The head of a reception robot turns on an upright shaft. Design the part that holds the shaft's two bearings in the neck plate.

Interfaces, from the turning axis and the plate's upper face:
- Neck plate: aluminium, 4 mm thick, with a 42.2 mm hole on the axis. The part hangs below; its upper end may come level with the plate's upper face but not above it, since a belt pulley turns close over it.
- Bearings: two of 25 × 37 × 7 mm. One lies with its upper face level with the plate's upper face; the lower one's underside is 40 mm below that.
- The drive motor stands under the plate, 35.9 mm behind the axis at its nearest.

Load: a guest may push the head with 50 N, 175 mm above the plate. The head must not wobble. 200 are needed each year.

Wobble depends on how far apart the bearings stand and how true their seats are. The seats lie at the two ends of a 40 mm body, so the bearing centres are 33 mm apart. The 50 N push then loads the upper bearing with about 50 × 211/33 = 320 N, which is light for this size.

The part is round throughout, so it is turned from 6061-T6. The seats are bored to 36.99 mm for a light press fit, with a 34 mm bore between them that forms a shoulder for each outer ring.

A 42 mm pilot rises 4 mm through the plate and centres the part. Below it a flange of 64 mm diameter and 8 mm thickness spreads the tilting load under the plate, and clears the motor by about 4 mm. Four M4 threads on a 27 mm radius take screws from above, outside the pulley.

CAD program (FreeCAD, mm):

```python
"""Pan housing, upright as fitted; z = 0 is its lower end, 40 mm below the neck plate's upper face."""

import math
import FreeCAD as App
import Part
from FreeCAD import Vector

NECK_PLATE_T = 4
BEARING = (25, 37, 7)  # 6805
PAN_SEAT = BEARING[1] - 0.01  # N7
PAN_HOUSING_H, PAN_HOUSING_D, PAN_PILOT, PAN_FLANGE, PAN_FLANGE_T, PAN_SCREW_R = 40, 46, 42, 64, 8, 27


def sin(degrees):
    return math.sin(math.radians(degrees))


def cos(degrees):
    return math.cos(math.radians(degrees))


def circle_of(r, turns, x=0, y=0):
    return [(x + r * cos(a), y + r * sin(a)) for a in turns]


def holes(d, points, z, depth):
    """Cylinders for round holes, from z upwards."""
    return [Part.makeCylinder(d / 2, depth, Vector(x, y, z)) for x, y in points]


PAN_SCREWS = circle_of(PAN_SCREW_R, (45, 135, 225, 315))


def turned(*profile):
    """A body of revolution about z from its (radius, height) outline."""
    points = [Vector(r, 0, z) for r, z in profile]
    face = Part.Face(Part.makePolygon(points + points[:1]))
    return face.revolve(Vector(0, 0, 0), Vector(0, 0, 1), 360)


PAN_WAIST = 34

seat, wide, top = PAN_SEAT / 2, BEARING[2], PAN_HOUSING_H
flange, body = top - NECK_PLATE_T, PAN_HOUSING_D / 2
housing = turned((seat + 0.5, 0), (body - 0.5, 0), (body, 0.5), (body, flange - PAN_FLANGE_T), (PAN_FLANGE / 2, flange - PAN_FLANGE_T), (PAN_FLANGE / 2, flange),
                 (PAN_PILOT / 2, flange), (PAN_PILOT / 2, top - 0.5), (PAN_PILOT / 2 - 0.5, top), (seat + 0.5, top), (seat, top - 0.5), (seat, top - wide),
                 (PAN_WAIST / 2, top - wide), (PAN_WAIST / 2, wide), (seat, wide), (seat, 0.5))
housing = housing.cut(holes(4, PAN_SCREWS, flange - PAN_FLANGE_T, PAN_FLANGE_T))

result = housing
Part.show(result)
```
